Eleven outlets stand in a plastic row, 330 mm long at 30 mm pitch. One conductor joins the contacts of one pole behind them. Three run side by side, 7 mm apart, and there are two rows in each power strip.

- Each contact has two tenons, 3 mm long and 0.6 mm thick, with 3.0 mm between their inner faces. They pass the conductor and are staked and soldered behind it.
- Line and neutral contacts sit 2 mm to the left of each outlet's centre, earth contacts 2 mm to the right. One part should serve all three.
- It carries 16 A from end to end at no more than 5.5 A/mm².
- At each end a solid wire, 1.8 mm thick, is soldered on. The joint must be reachable with the plastic backs in place behind the row.
- The row warms by 30 °C, and its plastic grows about 53e-6 per degree more than copper.
- 120,000 a year.

Copper strip, 4 x 1.2 mm and tinned, fits the 7 mm spacing with 3 mm between neighbours. At each contact a pair of notches, 3.2 mm long, leaves a waist of 2.9 mm between the tenons. There the current is densest: 16 / (2.9 x 1.2) = 4.6 A/mm².

The notches sit 2 mm off the row's centres. Turned end for end, the same bar puts them 2 mm to the other side, which is what earth needs.

Just past the row's ends the bar is bent down 12 mm, with an inside radius of 1.5 mm. A 2 mm eye in each takes the wire, 9 mm down, where an iron can reach it. The bent ends also locate the bar lengthwise. Over 30 °C the row outgrows it by 330 x 53e-6 x 30 = 0.5 mm, so I leave 0.8 mm at each end.

A progressive die pierces eyes and notches, then bends the ends.

The part in CadQuery (millimetres):

```python
"""Busbar. The bent ends hook over the row's outer backs and take the wires."""

import cadquery as cq

C13_PITCH = 30
PER_ROW = 11
ROW_L = PER_ROW * C13_PITCH
ROW_STEPS = [(k - (PER_ROW - 1) / 2) * C13_PITCH for k in range(PER_ROW)]
C13_POLES = [(-2, -7), (-2, 7), (2, 0)]  # line, neutral, earth
C13_CONTACT = (0.6, 5, 0.8, [(1.8, 6), (0.65, 12.7), (1.75, 14.7)])
TENON_W = 3
NOTCH_PLAY, NOTCH_R = 0.1, 0.3
EYE_D = 2
BUS_W, BUS_T, BUS_BEND, BUS_TAB, BUS_EYE_DEPTH = 4, 1.2, 1.5, 12, 9
BUS_PLAY = 0.8  # between a bent tab and the row's end: the plastic grows more than the copper
BUS_END = ROW_L / 2 + BUS_PLAY + BUS_T / 2  # middle of the bent tab
NOTCH_XS = [step + C13_POLES[0][0] for step in ROW_STEPS]
NOTCH_L, BUS_WAIST = TENON_W + 2 * NOTCH_PLAY, 2 * C13_CONTACT[3][0][0] - C13_CONTACT[0] - NOTCH_PLAY

inside = (
    cq.Workplane("XY", origin=(0, 0, -BUS_TAB))
    .box(2 * BUS_END - BUS_T, BUS_W, BUS_TAB - BUS_T, centered=(True, True, False))
    .edges("|Y and >Z")
    .fillet(BUS_BEND)
)
eyes = (
    cq.Workplane("YZ")
    .center(0, -BUS_EYE_DEPTH)
    .circle(EYE_D / 2)
    .extrude(ROW_L, both=True)
)
notches = (
    cq.Workplane("XY")
    .pushPoints([(x, side * (BUS_WAIST + BUS_W) / 2) for x in NOTCH_XS for side in (-1, 1)])
    .rect(NOTCH_L, BUS_W)
    .extrude(-BUS_T)
    .edges("|Z")
    .fillet(NOTCH_R)
)

bus = (
    cq.Workplane("XY", origin=(0, 0, -BUS_TAB))
    .box(2 * BUS_END + BUS_T, BUS_W, BUS_TAB, centered=(True, True, False))
    .edges("|Y and >Z")
    .fillet(BUS_BEND + BUS_T)
    .cut(inside)
    .cut(eyes)
    .cut(notches)
)

result = bus
```
